Two of these side supports stand on the top bar of a robot's lifting stage and carry two fixed 25 mm axles, on whose rollers the lift chains turn from one vertical run to the other. From the bar's front edge and top face, the axles lie 20 and 110 mm back and 38 mm up, the bar is 110 mm deep, and a sheet cap rests 85 mm up on M6 screws 15 and 115 mm back, with a rear lip that hangs 157 mm back. The rollers, 72 mm in diameter, turn 2 mm from the supports' inner faces, and the outer faces are flush with the bar's ends. At the overload limit the chains pull with 8.7 kN in all, down from each roller and across toward the other; the axles must not turn or creep out, and 80 supports are needed a year.

Each roller feels the chain pull down and sideways at once: 8.7 × √2 = 12.3 kN, half of it in each cheek. In 15 mm plate that is 6150 N/(25 × 15) = 16.4 MPa on the bore. The sideways parts of the two rollers oppose each other inside the plate, so the weld at the foot sees mainly the downward pull.

The cheek is laser cut from S355 and welded to the bar along its full 110 mm. The rollers pass 38 − 36 = 2 mm above the bar and 2 mm beside the cheek, so a fillet with 5 mm legs inside already touches them, and outside the faces are flush. So the foot has an 8 mm bevel along its outer edge, filled flush from outside, with no weld inside. The two rollers press each cheek down with 8.7 kN, a direct pressure of 8700/(8 × 110) = 9.9 MPa on that weld. The bevel makes the cheeks left and right, 40 of each a year: both are cut alike, the program draws the left one, and the right one is bevelled on its other face. The pair is reamed in line after welding, so that a straight ground axle slides through both.

The rear axle stands right over the bar's rear edge, so the plate widens above its foot to 143 mm. That leaves at least 12.5 mm of metal beside each bore and stays inside the cap's lip.

An M6 thread runs from each end edge into the nearer bore; a set screw there holds the axle. Two more in the top edge take the cap.

CAD program (build123d, mm):

```python
"""Head cheek, in the robot's coordinates: x runs back and y up. The bar's front edge is at x = -770, its top face at y = 2405."""

import math
from build123d import *

X, Y, Z = Vector(1, 0, 0), Vector(0, 1, 0), Vector(0, 0, 1)
CUT = Mode.SUBTRACT
PITCH = {3: 0.5, 4: 0.7, 5: 0.8, 6: 1, 8: 1.25, 10: 1.5, 12: 1.75, 14: 2, 16: 2}
MAST_X = -715
POST = (110, 50, 10)
STAGE_Z = (620, 2375)
STAGE_FRONT, STAGE_REAR = MAST_X - POST[0] / 2, MAST_X + POST[0] / 2
HEAD_BAR_T = 30
CHEEK_T = 15
FOOT_BEVEL = 8  # filled with weld from outside; inside, the rollers leave no room for a fillet
CHEEK_X = (-775, -632)
STAGE_TOP = 2490
ROLLER_X = (-750, -660)
ROLLER_TREAD = 64
ROLLER_BEARING = (25, 52, 15)  # ISO 15 size 6205
CHAIN_H = 12
CHAIN_R, KEEPER_GAP = (ROLLER_TREAD + CHAIN_H) / 2, 3  # the cap lies nearer to the chains than their grooves are deep
ROLLER_Z = STAGE_TOP - KEEPER_GAP - CHAIN_H / 2 - CHAIN_R
CAP_SCREWS_X = (-755, -655)


def level(spots, z):
    return [(x, y, z) for x, y in spots]


def outline(*corners, mode=Mode.ADD):
    """A closed outline in the open sketch; a third number rounds that corner."""
    points, edges, ends = [Vector(c[0], c[1]) for c in corners], [], []
    for k, corner in enumerate(corners):
        here, radius = points[k], corner[2] if len(corner) > 2 else 0
        back, on = (points[k - 1] - here).normalized(), (points[(k + 1) % len(points)] - here).normalized()
        half = math.radians(back.get_angle(on)) / 2
        reach = radius / math.tan(half)
        ends.append((here + back * reach, here + on * reach))
        if radius:
            edges.append(Edge.make_three_point_arc(ends[-1][0], here + (back + on).normalized() * (radius / math.sin(half) - radius), ends[-1][1]))
    edges += [Edge.make_line(a[1], b[0]) for a, b in zip(ends, ends[1:] + ends[:1]) if (a[1] - b[0]).length > 1e-6]
    add(Face(Wire.combine(edges)[0]), mode=mode)


def rods(d, spots, way, length, mode=Mode.ADD):
    with Locations(*[Plane(spot, z_dir=way) for spot in spots]):
        Cylinder(d / 2, length, align=(Align.CENTER, Align.CENTER, Align.MIN), mode=mode)


def holes(d, spots, way, depth):
    rods(d, spots, way, depth, CUT)


def through(d, spots, t):
    holes(d, level(spots, 0), Z, t)


def cones(d, spots, way, depth):
    with Locations(*[Plane(spot, z_dir=way) for spot in spots]):
        Cone(d / 2, 0, depth, align=(Align.CENTER, Align.CENTER, Align.MIN), mode=CUT)


def core_size(size):
    return round(size - PITCH[size] + 0.01, 1)


def tapped(size, spots, way, depth):
    """Blind threads, with the core hole two pitches deeper."""
    core, drilled = core_size(size), depth + 2 * PITCH[size]
    holes(size, spots, way, depth)
    holes(core, spots, way, drilled)
    cones(core, [Vector(spot) + way * drilled for spot in spots], way, 0.3 * core)


(front, rear), foot, ear = CHEEK_X, STAGE_Z[1] + HEAD_BAR_T, ROLLER_Z - 22
with BuildPart() as p:
    with BuildSketch():
        outline((STAGE_FRONT, foot), (STAGE_REAR, foot), (rear, ear, 25), (rear, STAGE_TOP, 3), (front, STAGE_TOP, 3), (front, ear, 25))
    extrude(amount=CHEEK_T)
    with BuildSketch(Plane.YZ.offset(front)):  # the left cheek's outer face is z = CHEEK_T; the right one has its bevel at z = 0
        outline((foot, CHEEK_T - FOOT_BEVEL), (foot + FOOT_BEVEL, CHEEK_T), (foot, CHEEK_T))
    extrude(amount=rear - front, mode=CUT)
    through(ROLLER_BEARING[0], [(x, ROLLER_Z) for x in ROLLER_X], CHEEK_T)
    tapped(6, [(x, STAGE_TOP, CHEEK_T / 2) for x in CAP_SCREWS_X], -Y, 12)
    for edge, x, way in zip(CHEEK_X, ROLLER_X, (X, -X)):
        holes(6, [(edge, ROLLER_Z, CHEEK_T / 2)], way, abs(x - edge))

result = p.part
```
